- Turns a toy truck's wheel gear from the end of an axle, inside a swinging arm, and also has to keep that arm from sliding off its pivot.
- Heights are from the truck's middle plane, along the axle.
- Axle end: steel, knurled, 2 mm across from 15.35 outward; a cone widens it inward to 2.5 mm at 15.1.
- Arm: its pivot boss, 8.2 mm outside with a 6.0 mm bore, ends at 14.9 and turns against this part. The boss turns on the axle case's fixed spigot, 5.8 mm across, which ends at 14.9 too. The arm's outer wall is at 19.7.
- Wheel gear: 25 teeth, module 0.6, 20°, shift −0.3, centres 11.1 mm apart, teeth from 16.25 to 19.25, tip radius 7.92 mm.
- Ratio 25 to 12; up to 16 mN m, both ways, without grease.
- 200,000 a year.

Twelve teeth with a shift of +0.3 suit the ratio and the 11.1 mm centres. The worst tooth force is 16 / 3.6 = 4.4 N. Moulded acetal takes that, and slides dry against the arm.

The arm is kept on by a plain flange, 8 mm across and 0.8 mm thick, at the inner end. It covers the boss's 6 mm bore with a smooth ring, where bare teeth would scrape. It stands 0.15 mm off the boss, so the arm swings freely. It also overlaps the wheel gear's tips in plan, so it has to end before them: at 15.85, 0.4 mm short.

The teeth run on from the flange to 19.3, past the whole width of the mate. A small collar, 4.4 mm across and 0.2 mm high, faces the outer wall, so the teeth can't rub there. The bore is 1.96 mm, chamfered by 0.3 mm at both ends, which leaves a 0.04 mm press over 3.85 mm of the 4.45 mm length.

CAD program (FreeCAD, mm):

```python
"""Arm pinion."""

import math

import FreeCAD as App
import Part
from FreeCAD import Vector

PLAY = 0.2
GAP = 0.15  # between faces that slide
PRESS = 0.04
LEAD = 0.3  # lead-in chamfer
PRESSURE_ANGLE = 20
BACKLASH = 0.1  # modules off each tooth
ARM_PINION = (0.6, 12, 0.3)
SPIGOT_END = 14.9
ARM_GEAR_AT = SPIGOT_END + GAP
ARM_FLANGE = (8, 0.8)
ARM_GEAR_END = 19.5
SHAFT_D = 2
CROWN_HUB_D = 4.4


def polar(r, degrees):
    return r * math.cos(math.radians(degrees)), r * math.sin(math.radians(degrees))


def gear_bore(start, end, d, lead=LEAD):
    """A hole along z, chamfered at both ends."""
    r = d / 2
    return [
        Part.makeCylinder(r, end - start, Vector(0, 0, start)),
        Part.makeCone(r + lead, r, lead, Vector(0, 0, start)),
        Part.makeCone(r, r + lead, lead, Vector(0, 0, end - lead)),
    ]


def tip_radius(gear):
    m, z, shift = gear
    return m * (z / 2 + shift + (0.9 if z < 12 else 1))


def half_tooth(gear, r):
    """Half the angle, in radians, that a tooth fills at radius r."""
    m, z, shift = gear
    a = math.radians(PRESSURE_ANGLE)
    b = math.acos(min(m * z / 2 * math.cos(a) / r, 1))
    return (math.pi / 2 + 2 * shift * math.tan(a) - BACKLASH) / z + math.tan(a) - a - math.tan(b) + b


def teeth(gear, start, width):
    """A spur gear's body with involute teeth about z; one tooth points along +x."""
    m, z, shift = gear
    root, tip = m * (z / 2 + shift - 1.25), tip_radius(gear)
    base = m * z / 2 * math.cos(math.radians(PRESSURE_ANGLE))
    low = base if base > root + 0.15 * m else root

    def flank(k, side, r):
        return Vector(*polar(r, 360 * k / z + side * math.degrees(half_tooth(gear, r))), start)

    edges = []
    for k in range(z):
        for side in (-1, 1):
            edges.append(Part.Arc(*(flank(k, side, r) for r in (low, (low + tip) / 2, tip))).toShape())
            if low > root:
                edges.append(Part.makeLine(flank(k, side, root), flank(k, side, low)))
        edges.append(Part.makeLine(flank(k, -1, tip), flank(k, 1, tip)))
        edges.append(Part.makeLine(flank(k, 1, root), flank(k + 1, -1, root)))
    outline = Part.Wire(Part.sortEdges(edges)[0])
    return Part.Face(outline).extrude(Vector(0, 0, width))


def make_arm_pinion():
    """Its flange keeps the arm on the case's spigot. z = 0 is the flange's inner face, 15.05 from the truck's middle plane; z points outward."""
    length = ARM_GEAR_END - ARM_GEAR_AT
    flange_d, flange_width = ARM_FLANGE
    flange = Part.makeCylinder(flange_d / 2, flange_width)
    gear = teeth(ARM_PINION, flange_width, length - flange_width - PLAY)
    hub = Part.makeCylinder(CROWN_HUB_D / 2, PLAY, Vector(0, 0, length - PLAY))
    pinion = flange.fuse(gear).fuse(hub).removeSplitter()
    for tool in gear_bore(0, length, SHAFT_D - PRESS):
        pinion = pinion.cut(tool)
    return pinion.removeSplitter()


result = make_arm_pinion()
Part.show(result)
```
